Give a ball guide rail something to be screwed to. The rail lies on top of an aluminium profile, over a slot, and is 710 mm long. Twelve M4 screws hold it, 60 mm apart, the first 25 mm from the end; their tips reach 10.3 mm below the profile's face.

The slot, measured down from that face: a mouth 8.2 mm wide, lips 3 mm thick, then a hollow 16 mm wide down to 8.5 mm, and a narrower floor at 12 mm. It is open at the profile's end.

In an overrun a guide block pulls its rail up with 3.6 kN, at worst right over one screw. The fitter cannot see into the slot once the rail is on. Each robot has two such rails, so we need 300 a year.

Twelve loose nuts would each have to be lined up blind under the rail. One long bar brings all the threads in at their right pitch, and finding the first screw finds the rest.

It is bright flat bar in S235, 15 x 5 mm, sawn to the rail's 710 mm and tapped M4 right through. In the hollow it has 1 mm of play in width and 0.5 mm in height, so it slides in from the end but cannot turn.

The screws pass all 5 mm of it and stop 1.7 mm above the slot's floor. If one screw takes the whole 3.6 kN, the shear in its thread is about 3600 / (π x 4 x 5) = 57 N/mm². Zinc plating keeps it from rusting in the slot.

The model, in CadQuery:

```python
"""Cross slot bar. Its origin is the middle of its top, which bears on the slot's lips from below, 3 mm under the profile's face."""

import cadquery as cq

BAR_W, BAR_T = 15, 5  # slot bars
RAIL_PITCH = 60
X_RAIL_L = 710
X_RAIL_HOLES = 12

length = X_RAIL_L
d = 4

bar = (
    cq.Workplane("XY")
    .box(length, BAR_W, BAR_T, centered=(True, True, False))
    .translate((0, 0, -BAR_T))
    .faces(">Z")
    .workplane(origin=(0, 0, 0))
    .rarray(RAIL_PITCH, 1, X_RAIL_HOLES, 1)
    .hole(d)
)

result = bar
```
